A robot's wrist tilts in the forearm's fork and holds a pair of mitre gears that drive the tool. Origin: wrist centre; x along the tilt axis to the right, z up, tool downward.
- Fork: faces at x = −51 and 52; nothing beyond 67 mm from the tilt axis.
- Right: reducer ring Ø80 seated at x = 44, twelve M3 on Ø74.
- Left: shaft carrier with a Ø39 spigot and a face at x = −49, four M3 on Ø46.5.
- Below: tool-drive carrier, Ø56 spigot, face at z = −47, with M4 threads on Ø72 at 22.5° either side of front and rear.
- Gears: 38 mm across, one on each carrier, their axes crossing at the origin; each gear starts 12.3 mm from there along its own axis; greased from outside.
- Peak torques: 43 N m tilting, 18 N m at the tool.
- Coolant and dust. 300 a year.

The gears mesh well only if the axes of the left and lower bores meet at the wrist centre, so one solid housing carries all three seats. It is a sand casting in A356-T6, cored along both gear axes and then bored from three sides.

The body is an upright barrel, 87 mm across, which stays within about 64 mm of the tilt axis. On the right it carries a disc, 85 mm across, for the reducer; on the left a smaller barrel, 55 mm across, for the cross shaft. That one stops short of the middle, and the top of the main barrel is cut off at z = −3, since the only gear that reaches higher lies in the smaller barrel.

The lower carrier's threads point upward, so its four long M4 screws come from above through the barrel's thick wall, their heads sunk 7 mm. The screw holes leave over 5 mm of metal on either side, and the sunk heads about 3.5 mm.

An M6 threaded port through the 6 mm roof lets grease in over the gears and takes a plug.

The part in FreeCAD (millimetres):

```python
"""Wrist housing."""

import math

import FreeCAD as App
import Part
from FreeCAD import Vector

DRAFT = 1.05  # draft of the sand castings
LEAD = 0.5  # lead-in chamfer
PITCH = {3: 0.5, 4: 0.7, 5: 0.8, 6: 1, 8: 1.25, 12: 1.75}
CLEARANCE = {3: 3.4, 4: 4.5, 5: 5.5, 6: 6.6, 8: 9}
COUNTERBORE = {3: 6, 4: 8, 5: 10, 6: 11, 8: 15}
DRILL_POINT = 140
MARK = 3  # width of the zero marks: a gauge drops into the notch or hole on both sides of a joint when that axis is at zero
SIZE_17_OUTER, SIZE_17_CIRCLE, SIZE_17_COUNT, SIZE_17_WIDTH = 80, 74, 12, 19
J5_RING_FACE = 63
WRIST_R, WRIST_TOP, WRIST_LOW = 43.5, -3, -47
SPUR_R, SPUR_END, SPUR_TIP, SPUR_BLEND = 27.5, -49, -8.5, 3
SHIELD_R, SHIELD_INSIDE, SHIELD_FACE = 42.5, 32, 50
WRIST_BORE, WRIST_CEILING, SPUR_BORE, SPUR_FLOOR, SPUR_CIRCLE, J6_CIRCLE, J6_SCREW_SEAT = 56, -9, 39, -12, 46.5, 72, -10
GREASE_PORT, GREASE_PLUG = Vector(12, 0, WRIST_TOP), 6  # over the mitre gears
ORIGIN, X, Y, Z = Vector(0, 0, 0), Vector(1, 0, 0), Vector(0, 1, 0), Vector(0, 0, 1)


def polar(r, angle):
    return r * math.cos(math.radians(angle)), r * math.sin(math.radians(angle))


def bolt_circle(diameter, count, start=0):
    return [polar(diameter / 2, start + 360 * k / count) for k in range(count)]


def polygon(points):
    return Part.Face(Part.makePolygon(points + points[:1]))


def positions(edge):
    """The start, middle and end of an edge."""
    a, b = edge.FirstParameter, edge.LastParameter
    return [edge.valueAt(t) for t in (a, (a + b) / 2, b)]


def where_rounds_meet(shape, r_x, r_z):
    """The edges that lie on a cylinder along X and on one along Z."""
    return [
        e for e in shape.Edges
        if all(abs(math.hypot(p.y, p.z) - r_x) < 0.01 and abs(math.hypot(p.x, p.y) - r_z) < 0.01 for p in positions(e))
    ]


def spun(outline, point, out):
    """A turned outline (r, z), set on a point with its z along the way out."""
    tool = polygon([Vector(r, 0, z) for r, z in outline]).revolve(ORIGIN, Z, 360)
    tool.Placement = App.Placement(point, App.Rotation(Z, out))
    return tool


def tapped(points, out, size, depth):
    r, small = size / 2, (size - PITCH[size]) / 2
    deep = depth + 2 * PITCH[size]
    tip = deep + small / math.tan(math.radians(DRILL_POINT / 2))
    outline = [(0, 0), (r, 0), (r, -depth), (small, -depth), (small, -deep), (0, -tip)]
    return [spun(outline, point, out) for point in points]


def seat(point, out, d, depth):
    """A round seat with a lead-in chamfer at its mouth."""
    r = d / 2
    return [spun([(0, 0), (r + LEAD, 0), (r, -LEAD), (r, -depth), (0, -depth)], point, out)]


def wrist_blank():
    """The casting: its +Y half, with the draft of that side, and the mirror image."""
    reach, blend = 60, 3
    run = reach * math.tan(math.radians(DRAFT))
    u, v = SHIELD_INSIDE - blend, WRIST_TOP + blend

    # the space over the wrist and behind the shield, widening by the draft towards +Y
    over = polygon([
        Vector(-reach, -reach, WRIST_TOP + run),
        Vector(-reach, reach, WRIST_TOP - run),
        Vector(-reach, reach, reach),
        Vector(-reach, -reach, reach),
    ]).extrude(Vector(u + reach, 0, 0))
    behind = polygon([
        Vector(u, -reach, v),
        Vector(SHIELD_INSIDE - run, -reach, v),
        Vector(SHIELD_INSIDE + run, reach, v),
        Vector(u, reach, v),
    ]).extrude(Vector(0, 0, reach - v))
    corner = polygon([
        Vector(u, -reach, v),
        Vector(u, -reach, WRIST_TOP + run),
        Vector(u, reach, WRIST_TOP - run),
        Vector(u, reach, v),
    ]).revolve(Vector(u, 0, v), -Y, 90)
    space = over.fuse([behind, corner])

    # the cylinders are turned so that their seams fall away with the -Y half
    body = Part.makeCylinder(WRIST_R, -WRIST_LOW, Vector(0, 0, WRIST_LOW), Z).rotated(ORIGIN, Z, -45)
    shield = Part.makeCylinder(SHIELD_R, SHIELD_FACE, ORIGIN, X).rotated(ORIGIN, X, 45)
    side = Part.makeBox(2 * reach, reach, 2 * reach, Vector(-reach, 0, -reach))
    half = body.fuse(shield).common(side).cut(space)
    half = half.makeFillet(3, where_rounds_meet(half, SHIELD_R, WRIST_R))

    # the rim of the top and of the shield's inside, without the edges on the middle plane
    top = [f for f in half.Faces if f.CenterOfMass.z > WRIST_TOP - 1 and f.CenterOfMass.x < SHIELD_INSIDE + 1]
    edges = [e for f in top for e in f.Edges]
    rim = [e for e in edges if e.CenterOfMass.y > 1 and sum(e.isSame(other) for other in edges) == 1]
    half = half.makeFillet(2, rim)

    spur = Part.makeCylinder(SPUR_R, -SPUR_END, Vector(SPUR_END, 0, 0), X).rotated(ORIGIN, X, 45)
    spur = spur.common(polygon([
        Vector(SPUR_END - 1, 0, -reach),
        Vector(SPUR_TIP, 0, -reach),
        Vector(SPUR_TIP - run, reach, -reach),
        Vector(SPUR_END - 1, reach, -reach),
    ]).extrude(Vector(0, 0, 2 * reach)))
    spur = spur.makeFillet(2.5, [e for e in spur.Edges if e.CenterOfMass.x > SPUR_TIP - 1 and e.CenterOfMass.y > 1])
    half = half.fuse(spur).removeSplitter()
    half = half.makeFillet(SPUR_BLEND, where_rounds_meet(half, SPUR_R, WRIST_R))

    return half.fuse(half.mirror(ORIGIN, Y)).removeSplitter()


J5_SEAT = J5_RING_FACE - SIZE_17_WIDTH
RING_SCREWS = bolt_circle(SIZE_17_CIRCLE, SIZE_17_COUNT, 180 / SIZE_17_COUNT)
SPUR_SCREWS = bolt_circle(SPUR_CIRCLE, 4, 45)
J6_SCREWS = [polar(J6_CIRCLE / 2, a + b) for a in (90, 270) for b in (-22.5, 22.5)]
WRIST_HOLES = [
    seat(Vector(SHIELD_FACE, 0, 0), X, SIZE_17_OUTER, SHIELD_FACE - J5_SEAT),
    tapped([Vector(J5_SEAT, y, z) for y, z in RING_SCREWS], X, 3, 7.5),
    seat(Vector(SPUR_END, 0, 0), -X, SPUR_BORE, SPUR_FLOOR - SPUR_END),
    tapped([Vector(SPUR_END, y, z) for y, z in SPUR_SCREWS], -X, 3, 9),
    seat(Vector(0, 0, WRIST_LOW), -Z, WRIST_BORE, WRIST_CEILING - WRIST_LOW),
    [Part.makeCylinder(CLEARANCE[4] / 2, J6_SCREW_SEAT - WRIST_LOW, Vector(x, y, WRIST_LOW)) for x, y in J6_SCREWS],
    [Part.makeCylinder(COUNTERBORE[4] / 2, WRIST_TOP - J6_SCREW_SEAT, Vector(x, y, J6_SCREW_SEAT)) for x, y in J6_SCREWS],
    [Part.makeCylinder(GREASE_PLUG / 2, WRIST_TOP - WRIST_CEILING, GREASE_PORT, -Z)],
    # the zero mark, a notch in the rim of the shield
    [Part.makeCylinder(MARK / 2, 8 + 2, Vector(SHIELD_FACE - 8, SHIELD_R + 0.7, 0), X)],
]

wrist = wrist_blank()
for holes in WRIST_HOLES:
    wrist = wrist.cut(holes)

result = wrist
Part.show(result)
```
